On each side of a wheelchair stair climber a tubular brace ties the steel box that carries the handles to the deck in front of it. This part holds the brace's upper end on the box.

- The box's front wall is upright, 1.5 mm steel sheet, and the part is joined to it permanently.
- The brace's bolt is M8 and lies across the machine, 18.9 mm ahead of the wall.
- The brace's end is pressed flat, 3 mm thick and 24 mm wide, and lies against the part's outboard face. It rises rearward at 15°.
- Passengers' clothing and hands come near, so no sharp corners.
- Load: 1,640 N along the brace, pull or push, from an attendant heaving on the handles.
- 300 a year, two per machine.

The load lies almost in one plane, so a flat lug standing square to the wall can carry it. It is laser-cut from 4 mm S235, which welds well, and it needs no bending.

The lug is 26 mm high and reaches from 14 mm ahead of the bolt's centre to 8 mm behind the wall's front face, 41 mm in all. The 8.5 mm hole clears the M8 bolt. The two front corners are rounded to 11 mm, and the cut edges, which are drawn square, are brushed round by 0.2 to 0.5 mm, so nothing sharp stands out toward the passenger.

Beside the hole 17.5 × 4 = 70 mm² remains, which gives 1,640 / 70 = 23 MPa. The brace lies 3.5 mm to one side of the lug's middle, and bending from that adds up to 1,640 × 3.5 / 47 = 122 MPa there. At the weld inside the box, 23.4 mm behind the bolt, the brace's slope adds some bending: 425 N × 23.4 mm on 451 mm³ is 22 MPa, and the direct pull 15 MPa. With up to 83 MPa from the offset that is 120 MPa at the weld, so both places stay below S235's yield of 235 MPa. The thin wall is the softer part, so the lug passes through it, at its full 26 mm height, to a plate inside the box.

The wall alone wouldn't hold the lug. It is soft DC01 sheet, with a yield that may be as low as 140 MPa, and a wide sheet folds round a narrow lug at about 4 × 140 × 1.5² = 1,260 N, a fifth short of the 1,584 N that pull square to it. So the lug's root passes through a slot in the wall and in a 3 mm S235 plate behind it, 60 mm high and 40 mm wide, and its last 3.5 mm stand out there for the weld. The box's designer is asked for the plate, with its middle level with the bolt, and for the slot through both, 26.5 × 4.5 mm; the plate stays 1 mm clear of the edge of the box's floor. The lug is welded to the plate inside the box, along both its sides, and the plate to the wall and to the box's side, 14 mm outboard of the lug. The plate is too narrow for the same rule, and the soft wall holds its other edges only weakly. Held by the box's side alone, it folds there at 235 × 60 × 3² / 4 = 31,700 N mm; the brace pulls 12.5 mm from that side, which makes 1,584 × 12.5 = 19,800 N mm. The weld there must be as thick as the plate to carry that, so the plate's edge is to be bevelled for it.

CAD program (FreeCAD, mm):

```python
"""Housing lug. x points rearward and z up, from the machine's origin: the front face of the box's wall is at x = 1040 (DECK_L), and the lug's middle plane at y = 0."""

import math
import FreeCAD as App
import Part
from FreeCAD import Vector


def polar(start, length, angle):
    return start[0] + length * math.cos(math.radians(angle)), start[1] + length * math.sin(math.radians(angle))


DECK_L = 1040
LUG_T = 4
LUG_ROOT = 8  # from the wall's front face: through the wall, 1.5, and the plate behind it, 3, with 3.5 left for the weld
RAIL_HOLE = 8.5
BRACE_FOOT = (345, 237)
BRACE_L = 700
BRACE_ANGLE = 15
BRACE_HEAD = polar(BRACE_FOOT, BRACE_L, BRACE_ANGLE)


x, z = BRACE_HEAD
lug = Part.makeBox(DECK_L + LUG_ROOT - (x - 14), LUG_T, 26, Vector(x - 14, -LUG_T / 2, z - 13))

# the two front corners, along y
corners = [e for e in lug.Edges
           if abs(e.CenterOfMass.x - (x - 14)) < 1e-4 and abs(e.CenterOfMass.y) < 1e-4]
lug = lug.makeFillet(11, corners)

hole = Part.makeCylinder(RAIL_HOLE / 2, LUG_T + 2, Vector(x, -LUG_T / 2 - 1, z), Vector(0, 1, 0))
result = lug.cut(hole)
Part.show(result)
```
